A compressed spring in a fuse's striker pushes on this small part, and a thin wire holds it back until the fuse blows. The datum is the spring's end: 8 mm outside, 5.6 mm inside, pressing with 79 N. The hollow pin that it drives has an 8.6 mm bore, and its closed end, with a 0.8 mm corner radius, lies 7.5 mm ahead of the datum. The pin's wall is crimped in to 7.8 mm, 1 mm ahead of the datum, and must hold there.

On the axis runs a 0.5 mm steel wire with a head 1 mm across, which has to bear 3 mm ahead of the datum. The wire is threaded in from the pin's side before the pin goes on. The firing current passes from wire to spring through this part. The plan is for 30,000 a year.

It must conduct, and it is a simple round shape wanted in tens of thousands, so brass wire is cold-headed in two blows and then drilled.

The body is 8.5 mm across, an easy fit in the 8.6 mm pin, and 7.5 mm long with a 0.8 mm radius to match the pin's corner. At the spring's end it steps down to a 7.8 mm neck about 2 mm long. The neck gives the crimp something to catch, and its flat end, 7.2 mm across, reaches past the middle of the spring's wire.

From the front, a funnel 4.5 mm deep narrows from 4 to 2 mm and leads the wire to a 0.6 mm hole. It leaves 3 mm of brass below the head. The head bears on a ring from 0.6 to 1 mm across, 0.50 mm², so 79 N makes about 160 MPa. Most edges are rounded to 0.3 mm for the heading dies.

CAD program (OpenSCAD, mm):

```openscad
// Spring seat. Takes the spring on its neck and the holding wire's head at the bottom of its funnel.

$fn = 96;
eps = 0.01;

PIN_T = 0.7;
PIN_R = 1.5;
SEAT_D = 8.5;
SEAT_L = 7.5;
SEAT_R = 0.3;
NECK_D = 7.8;
NECK_L = 2;
RECESS_D = 4;
RECESS_L = 4.5;
WIRE_HOLE = 0.6;

// [radius, height, fillet]
SEAT_FACE = [
    [0, 0, 0],
    [NECK_D / 2, 0, SEAT_R],
    [NECK_D / 2, NECK_L - SEAT_R, SEAT_R],
    [SEAT_D / 2, NECK_L + SEAT_R, SEAT_R],
    [SEAT_D / 2, SEAT_L, PIN_R - PIN_T],
    [RECESS_D / 2, SEAT_L, SEAT_R],
    [RECESS_D / 4, SEAT_L - RECESS_L, SEAT_R],
    [0, SEAT_L - RECESS_L, 0]
];

function xy(p) = [p[0], p[1]];
function unit(v) = v / norm(v);

// Points of the arc that rounds corner p between its neighbours a and b
function fillet(a, p, b, r) =
    let (
        u = unit(a - p),
        v = unit(b - p),
        half = acos(u * v) / 2,
        centre = p + unit(u + v) * r / sin(half),
        from = p + u * r / tan(half) - centre,
        start = atan2(from[1], from[0]),
        turn = sign(cross(-u, v)) * (180 - 2 * half),
        steps = ceil($fn * abs(turn) / 360)
    )
    [for (i = [0 : steps]) centre + r * [cos(start + turn * i / steps), sin(start + turn * i / steps)]];

module fillet_polygon(points) {
    n = len(points);
    polygon([
        for (i = [0 : n - 1])
            let (p = points[i])
            each p[2] == 0
                ? [xy(p)]
                : fillet(xy(points[(i + n - 1) % n]), xy(p), xy(points[(i + 1) % n]), p[2])
    ]);
}

difference() {
    rotate_extrude()
        fillet_polygon(SEAT_FACE);
    translate([0, 0, -eps])
        cylinder(d = WIRE_HOLE, h = SEAT_L + 2 * eps);
}
```
